The cold end of a moving phenolic tube is packed with lead shot behind a porous disc. This part closes the tube and keeps the disc in place. Measure from the tube's end, z = 0, inwards.

- Tube bore: 19 mm.
- Porous bronze disc: 19 mm across, 2 mm thick, outer face at z = 15.
- Helium enters and leaves through 4 mm holes across the tube wall at z = 12.5. It must pass freely between them and the disc.
- Nothing may stand out of the tube's end.
- Temperature: 15 K running, 70 °C when warmed. It must stay tight in the tube throughout.
- Pressure difference: 14 bar at the very most, 2.4 times a second.
- It is never taken out.
- 400 a year.

Between 70 °C and 15 K a metal plug would shrink differently from the tube and could work loose. The plug is therefore phenolic laminate like the tube, turned from rod and glued in.

The body is 18.9 mm across, which leaves 0.1 mm on diameter for glue. It is 10 mm long and so ends 0.5 mm short of the cross holes' edge. If the full 14 bar acted on it, 1.4 MPa × 280 mm² = 390 N would load some 560 mm² of glue to 0.7 MPa.

A nose 10 mm across and 5 mm long reaches to z = 15 and props the porous disc in the middle. Around it stays a ring-shaped chamber, 4.5 mm wide, where the cross holes open and gas spreads to the disc. A 0.5 mm chamfer at the body's inner edge eases it into the bore.

The model, in CadQuery:

```python
"""End plug."""

import cadquery as cq

SLIP = 0.1
EDGE = 0.5
MATRIX2_D = 19
DUCT_D = 10
END_PLUG_L = 10
END_PLUG_NOSE = 5

result = (
    cq.Workplane("XY")
    .circle((MATRIX2_D - SLIP) / 2)
    .extrude(END_PLUG_L)
    .faces(">Z")
    .edges()
    .chamfer(EDGE)
    .union(cq.Workplane("XY", origin=(0, 0, END_PLUG_L)).circle(DUCT_D / 2).extrude(END_PLUG_NOSE))
)
```
